- Takes the turning of a handwheel from a bevel gearbox to the worm gearbox of a furnace's crucible lift.
- Datum: the bevel gearbox's side face. The worm gearbox's face is parallel to it, 281 mm away.
- From each face a 10 mm stub shaft projects 20 mm toward the other, on one common axis. Each has a 3 mm cross hole, 11 mm from its face.
- The shaft must turn without rubbing on either face.
- The bevel gearbox's shelf lies 22 mm below the axis.
- The worm gearbox is already in place when the shaft is fitted. The bevel gearbox follows, and until it is screwed down it can stand 21 mm further out along the axis.
- Torque: 4 N m, the bevel gearbox's rating, if someone winds the lift against its stop. Turned slowly by hand, both ways.
- Dry air inside a cast base.
- 20 a year.

Between the two gearboxes I use a plain 20 mm bar, 279 mm long, which leaves 1 mm free at each face. Each end has a reamed 10 mm socket, 20 mm deep. The stub enters it by 19 mm, so it never bottoms. The shaft goes on the worm gearbox's stub first, and the bevel gearbox then slides its own stub into the other end. The stubs carry the shaft, which needs no bearings or separate couplings.

A 3 mm spring pin, 10 mm from each end, passes the torque. The 20 mm diameter leaves 5 mm of wall round the socket. At 4 N m the pin presses on that wall with 4,000 / 15 = 270 N a side, or 270 / (3 x 5) = 18 MPa. A standard pin 20 mm long also ends flush, with nothing to catch a sleeve.

Torsion in the socketed ends is about 3 MPa, before the cross hole raises it.

The material is C45 bright bar. Only the ends are faced, bored and reamed, the pin holes are drilled in a jig, and the shaft is blackened against rust.

CAD program (build123d, mm):

```python
"""Cross shaft. z = 0 is its end at the bevel gearbox, 1 mm from the datum face; z runs toward the worm gearbox."""

from math import radians, tan
from build123d import *

RIGHT = Vector(1, 0, 0)
UP = Vector(0, 0, 1)
DOWN = -UP
ORIGIN = (0, 0, 0)
DRILL_POINT = tan(radians(20))
STUB_D = 10
PIN_D = 3
LIFT_WHEEL_X = 343
BEVEL_HALF = 22
BEVEL_STUB = 42
BEVEL_PIN = 33
SOCKET_AT = BEVEL_HALF + 1  # where a shaft's socket begins on a gearbox stub
CROSS_SHAFT_L = LIFT_WHEEL_X - SOCKET_AT - 41
STANDING = (Align.CENTER, Align.CENTER, Align.MIN)
CUT = Mode.SUBTRACT


def on(point, along=UP, across=None):
    """A place whose z points along, and whose x points across."""
    along = Vector(along).normalized()
    return Location(Plane(point, x_dir=across or (UP.cross(along) if abs(along.Z) < 0.999 else RIGHT), z_dir=along))


def boss(d, length, points=(ORIGIN,), along=UP, mode=Mode.ADD):
    with Locations(*[on(p, along) for p in points]):
        Cylinder(d / 2, length, align=STANDING, mode=mode)


def drill(d, depth, points=(ORIGIN,), along=UP):
    boss(d, depth, points, along, CUT)


def blind(d, depth, points=(ORIGIN,), along=UP):
    """A hole that ends in the drill's point."""
    drill(d, depth, points, along)
    with Locations(*[on(p, along) * Pos(0, 0, depth) for p in points]):
        Cone(d / 2, 0, DRILL_POINT * d / 2, align=STANDING, mode=CUT)


def cross_hole(z, d=PIN_D, along=RIGHT):
    drill(d, 80, [Vector(0, 0, z) - along * 40], along)


def socket(z, along):
    """The pinned bore in a shaft's end that takes a gearbox stub."""
    drill(STUB_D, BEVEL_STUB - SOCKET_AT + 1, [(0, 0, z)], along)
    blind(STUB_D - 0.2, BEVEL_STUB - SOCKET_AT + 3, [(0, 0, z)], along)
    cross_hole(z + along.Z * (BEVEL_PIN - SOCKET_AT))


with BuildPart() as shaft:
    boss(20, CROSS_SHAFT_L)
    socket(0, UP)
    socket(CROSS_SHAFT_L, DOWN)

result = shaft.part
```
